- A welding gun's fixed electrode arm is narrower than the frame that holds it. One of these fills the gap on each side.
- Gap: 32 mm, between a frame plate and an insulating sheet on the arm.
- Datum: midway between two 16 mm glass-epoxy dowels at (0, ±22), which pass through the whole stack and set the electrodes in line.
- Four M12 bolts through the stack at (±35.5, ±18), held in insulating bushes in the frame plates.
- The electrode pushes along x, 98 mm above the datum. Each side carries half of a 6 kN peak.
- A moving yoke passes 54 mm above the datum. The gun's cylinder, fixed between the frame plates, has its underside 48 mm above it.
- 800 a year.

Each side takes 3 kN at 98 mm, a moment of 294 N m. Loose sleeves on the bolts would carry the clamp force but leave the dowels to bend across the gap, so I use one solid block that joins bolts and dowels.

If the dowels had to carry everything, the upper one would see 294 / 0.044 + 1,500 = 8.2 kN. Over 16 × 32 mm that is 16 MPa of bearing pressure, which is low for 6061-T6. The dowel's own 201 mm² would see 41 MPa in shear, about a third of what glass-epoxy bears across its layers. In service the bolts' friction takes most of it.

The block is milled from plate to 32 mm, 113 × 76 mm in outline. That surrounds every hole with metal and stays 10 mm under the cylinder and 16 mm under the yoke's path. The bolt holes have clearance at 13.5 mm. The dowel holes are reamed to 16 mm together with the frame plate and arm, so that the stack lines up. The outline and holes are symmetrical, and the same piece fits both sides.

The part in CadQuery (millimetres):

```python
"""Arm spacer, from y = 0 to 32. The brief's datum lies at x = 768.5, z = 12, and its second coordinate runs along z."""

import cadquery as cq

CLEAR = {12: 13.5}

GUN_HALF = 55
ARM_SPOTS = [(733, -6), (733, 30), (804, -6), (804, 30)]
ARM_DOWELS = [(768.5, -10), (768.5, 34)]
ARM_DOWEL_D = 16
ARM_HALF = 20
INSULATOR_T = 3
SPACER_T = GUN_HALF - ARM_HALF - INSULATOR_T

result = (
    cq.Workplane("XZ")
    .moveTo(768.5, 12)
    .rect(825 - 712, 50 + 26)
    .extrude(-SPACER_T)
    .edges("|Y")
    .fillet(10)
    .pushPoints(ARM_SPOTS)
    .hole(CLEAR[12])
    .pushPoints(ARM_DOWELS)
    .hole(ARM_DOWEL_D)
)
```
